- The front half of a two-piece piston in a 63 mm bore. A separate ring on the rear half guides it, so this half must not touch the bore.
- Datum: its front face; depths run rearward.
- Rod journal 13.96 mm, sealed here by an O-ring 14 × 1.5.
- A buffer 48 mm across and 4 mm thick lies in the front face and stands 1.5 mm proud. A sleeve clamps on the same floor with 11.7 kN.
- A double-acting seal, 63 × 53 × 4.2.
- Two brittle ring magnets, 61.5 × 50 × 2 each, start at 8 mm. The rear half closes on this one at 12.3 mm. The magnets must not be squeezed.
- Air at 12 bar on either side: 3,740 N. Buffer blow about 10 kN.
- Yearly need: 200.

At 62.4 mm, the piston clears the bore by 0.3 mm all round. A 49 mm recess, 2.5 mm deep, leaves 1.5 mm of the 4 mm buffer standing out.

The seal's groove runs from 2 to 6.5 mm with a 53 mm root. That leaves 2 mm of metal between it and the recess. The rod's O-ring sits in a closed groove of 16.4 mm in the bore, squeezed by (1.5 − 1.22) / 1.5 = 19%.

Behind 8 mm, the piston steps down to a hub of 49.7 mm that centres the magnets. It is 4.3 mm long for 4 mm of magnet, so the clamping force passes through the hub and the magnets stay free.

Aluminium keeps the moving mass low and does not shunt the magnets' field. Outside, bore, recess and grooves are turned in one chucking, so they are concentric.

The model, in build123d:

```python
"""Piston."""

from build123d import *

BORE = 63
LEAD_IN, SMALL_EDGE = 0.5, 0.3
RING_GROOVE_W = 2
PISTON_D, RECESS_D, RECESS_DEPTH = 62.4, 49, 2.5  # the recess in the front face takes the buffer
PISTON_SEAL_D = 53
PISTON_SEAL_AT = 2
PISTON_GROOVE_W = 4.5
MAGNET_AT = 8
MAGNET_BORE = 50
MAGNET_T = 2
MAGNET_PLAY = 0.3
JOURNAL_D = 14
GASKET_SEAT_D = 16.4
GASKET_AT = 6
HOLDER_AT = MAGNET_AT + 2 * MAGNET_T + MAGNET_PLAY
UP = (Align.CENTER, Align.CENTER, Align.MIN)
UNDER = (180, 0, 0)


def half_section(*points):
    """Half of a round piece's section, as (diameter, z)."""
    with BuildSketch(Plane.XZ) as section:
        with BuildLine():
            Polyline([(d / 2, z) for d, z in points], close=True)
        make_face()
    return section.sketch


def round_cut(*points):
    """A stepped hole from z = 0 down, as (diameter, depth)."""
    last_d, last_depth = points[-1]
    flat_floor = [(0, -last_depth)] if last_d else []
    with BuildPart() as hole:
        revolve(half_section((0, 0), *[(d, -depth) for d, depth in points], *flat_floor), Axis.Z)
    return hole.part


def mouth(d, edge=LEAD_IN):
    return [(d + 2 * edge, 0), (d, edge)]


def groove(root, outside, at, width):
    """The ring that a groove takes out, from z = at up."""
    with BuildPart() as ring:
        with BuildSketch(Plane.XY.offset(at)):
            Circle(outside / 2)
            Circle(root / 2, mode=Mode.SUBTRACT)
        extrude(amount=width)
    return ring.part


def buffer_recess(length):
    """The recess for a buffer, and the bore for the rod with a lead-in at each end."""
    return round_cut(*mouth(RECESS_D, SMALL_EDGE), (RECESS_D, RECESS_DEPTH), (JOURNAL_D + 2 * LEAD_IN, RECESS_DEPTH), (JOURNAL_D, RECESS_DEPTH + LEAD_IN),
                     (JOURNAL_D, length - LEAD_IN), (JOURNAL_D + 2 * LEAD_IN, length))


hub = MAGNET_BORE - MAGNET_PLAY
with BuildPart() as piston:
    revolve(half_section((0, 0), (PISTON_D - 2 * LEAD_IN, 0), (PISTON_D, LEAD_IN), (PISTON_D, MAGNET_AT),
                         (hub, MAGNET_AT), (hub, HOLDER_AT - LEAD_IN), (hub - 2 * LEAD_IN, HOLDER_AT), (0, HOLDER_AT)), Axis.Z)
    with Locations(Location((0, 0, 0), UNDER)):
        add(buffer_recess(HOLDER_AT), mode=Mode.SUBTRACT)
    add(groove(PISTON_SEAL_D, BORE, PISTON_SEAL_AT, PISTON_GROOVE_W), mode=Mode.SUBTRACT)
    with Locations((0, 0, GASKET_AT)):
        Cylinder(GASKET_SEAT_D / 2, RING_GROOVE_W, align=UP, mode=Mode.SUBTRACT)

result = piston.part
```
